A small gear motor needs one part to enclose its gears and carry it on a bracket. Datum: motor axis and bracket face. Angles start at the output shaft and run anticlockwise, seen from the front; depths run back.

- Bracket: six M3 screws on 31 mm, at 30° and every 60°, entering 3 mm.
- Output bush: 11.98 mm across, 7 mm off axis, held tight, 5.5 mm deep.
- Gear cage: 34.2 mm across, its front plate 6.3 mm deep. Its rear plate is 35.65 mm across, 24.5 to 26.5 mm deep. M2 threads at 60°, 180° and 300° on 31 mm start 7.8 mm deep.
- 3 mm pins end 4.5 mm deep, 9.25 mm out at 140°, 6.8 mm at 220°.
- Bush and cage in line within 0.08 mm.
- Outside: 37 mm at most.
- Shaft load: 10 N sideways, 16 mm in front; 90 mN m at stall.
- Dry air, 0 to 50 °C; 200,000 a year, cheaply.

The bracket, the output bush and the gear cage all meet in this part, so I die-cast it in zinc and machine the seats and threads. Turned from bar, most of the metal would become chips; in moulded plastic the bush's press seat would relax with heat.

The outside tapers 0.6° and the inside 1° to leave the die, so it is 37 mm only at the rear edge. Side walls are about 0.9 to 1.0 mm. The front is 2.5 mm thick, and bosses behind it give the M3 threads and the bush 5.5 mm. The bush seat is 11.94 mm, 0.04 mm tight.

Three longer bosses clamp the cage. The others stop short of its front plate, so only these bear. A 35.7 mm register round the rear plate and a 3.03 mm pocket for the first pin keep the bush in line. The register leaves a 0.63 mm wall. The face has a 0.8 mm crescent recess.

The part in CadQuery (millimetres):

```python
"""Housing. Z starts at the rear edge and runs forward to the bracket face at 26.5; X points to the output shaft."""

from math import cos, radians, sin, tan
import cadquery as cq

RUN = 0.03
GEAR_PLAY = 0.4
PRESS = 0.02
HOUSING_D, HOUSING_L, HOUSING_DRAFT, HOUSING_EDGE = 37, 26.5, 0.6, 0.3
MOUNT_PCD, MOUNT_D, MOUNT_CSK, OFFSET = 31, 3, 3.4, 7
MOUNT_ANGLES, PILLAR_ANGLES = range(30, 360, 60), range(60, 360, 120)
CRESCENT_R, ISLAND_R, CRESCENT_DEPTH, CRESCENT_DRAFT = 12.5, 8.5, 0.8, 10
SCREW_HOLE = 2.4
CBORE_D = 4.2
CBORE_DEPTH = 2
ROOM_D, ROOM_DRAFT, FACE_T, REGISTER_D, REGISTER_DEPTH = 35.3, 1, 2.5, 35.7, 2.2
BOSS_D, BUSH_BOSS_D, BOSS_Z, BOSS_DRAFT, BOSS_FILLET = 5.4, 17, 21, 3, 0.4
DOWEL_BOSS_D = 5
DOWEL_Z = 20.4
DOWEL_DEPTH = 2.6
BUSH_D = 11.98
BUSH_SEAT = BUSH_D - 2 * PRESS
BASE_T = 2
TOP_T = 1.5
PIN_D = 3
SHORT_SPACER = 2.8
LONG_SPACER = 6.5
MODULE = 0.5
PINIONS, WHEELS = (12, 18, 16), (25, 24, 36)
CLUSTER_L = 7
FIRST_ANGLE = 140
TOP_Z = BASE_T + SHORT_SPACER + CLUSTER_L + LONG_SPACER + GEAR_PLAY


def polar(radius, angle):
    return radius * cos(radians(angle)), radius * sin(radians(angle))


CENTRES = [MODULE * (pinion + wheel) / 2 for pinion, wheel in zip(PINIONS, WHEELS)]
OUTPUT, FIRST = (OFFSET, 0), polar(CENTRES[0], FIRST_ANGLE)
MOUNTS = [polar(MOUNT_PCD / 2, angle) for angle in MOUNT_ANGLES]
PILLARS = [polar(MOUNT_PCD / 2, angle) for angle in PILLAR_ANGLES]


def housing_room():
    """The hollow of the housing, between its bosses."""
    ceiling = HOUSING_L - FACE_T
    top = cq.Workplane("XY", origin=(0, 0, ceiling))
    room = cq.Workplane("XY").circle(ROOM_D / 2).extrude(ceiling, taper=ROOM_DRAFT)
    for angles, foot in ((MOUNT_ANGLES, BOSS_Z), (PILLAR_ANGLES, TOP_Z + TOP_T)):
        bosses = (
            top.polarArray(MOUNT_PCD / 2 + BOSS_D / 2, angles[0], 360, len(angles))
            .slot2D(2 * BOSS_D, BOSS_D)
            .extrude(foot - ceiling, taper=BOSS_DRAFT)
        )
        room = room.cut(bosses)
    for place, diameter, foot in ((OUTPUT, BUSH_BOSS_D, BOSS_Z), (FIRST, DOWEL_BOSS_D, DOWEL_Z)):
        boss = top.pushPoints([place]).circle(diameter / 2).extrude(foot - ceiling, taper=BOSS_DRAFT)
        room = room.cut(boss)
    return room.edges(">Z").fillet(BOSS_FILLET)


def housing_body():
    """The housing without its holes and register."""
    top = cq.Workplane("XY", origin=(0, 0, HOUSING_L))
    island = top.pushPoints([OUTPUT]).circle(ISLAND_R).extrude(-CRESCENT_DEPTH, taper=-CRESCENT_DRAFT)
    crescent = top.circle(CRESCENT_R).extrude(-CRESCENT_DEPTH, taper=CRESCENT_DRAFT).cut(island)
    return (
        cq.Workplane("XY")
        .circle(HOUSING_D / 2)
        .workplane(offset=HOUSING_L)
        .circle(HOUSING_D / 2 - HOUSING_L * tan(radians(HOUSING_DRAFT)))
        .loft(ruled=True)
        .edges(">Z")
        .chamfer(HOUSING_EDGE)
        .cut(housing_room())
        .cut(crescent)
    )


register = cq.Workplane("XY").circle(REGISTER_D / 2).extrude(REGISTER_DEPTH)
dowel = (
    cq.Workplane("XY", origin=(0, 0, DOWEL_Z))
    .pushPoints([FIRST])
    .circle((PIN_D + RUN) / 2)
    .extrude(DOWEL_DEPTH)
)

result = (
    housing_body()
    .cut(register)
    .cut(dowel)
    .copyWorkplane(cq.Workplane("XY", origin=(0, 0, HOUSING_L)))
    .pushPoints([OUTPUT])
    .hole(BUSH_SEAT, HOUSING_L - BOSS_Z)
    .pushPoints(MOUNTS)
    .cskHole(MOUNT_D, MOUNT_CSK, 90, HOUSING_L - BOSS_Z)
    .pushPoints(PILLARS)
    .cboreHole(SCREW_HOLE, CBORE_D, CBORE_DEPTH, HOUSING_L - TOP_Z)
)
```
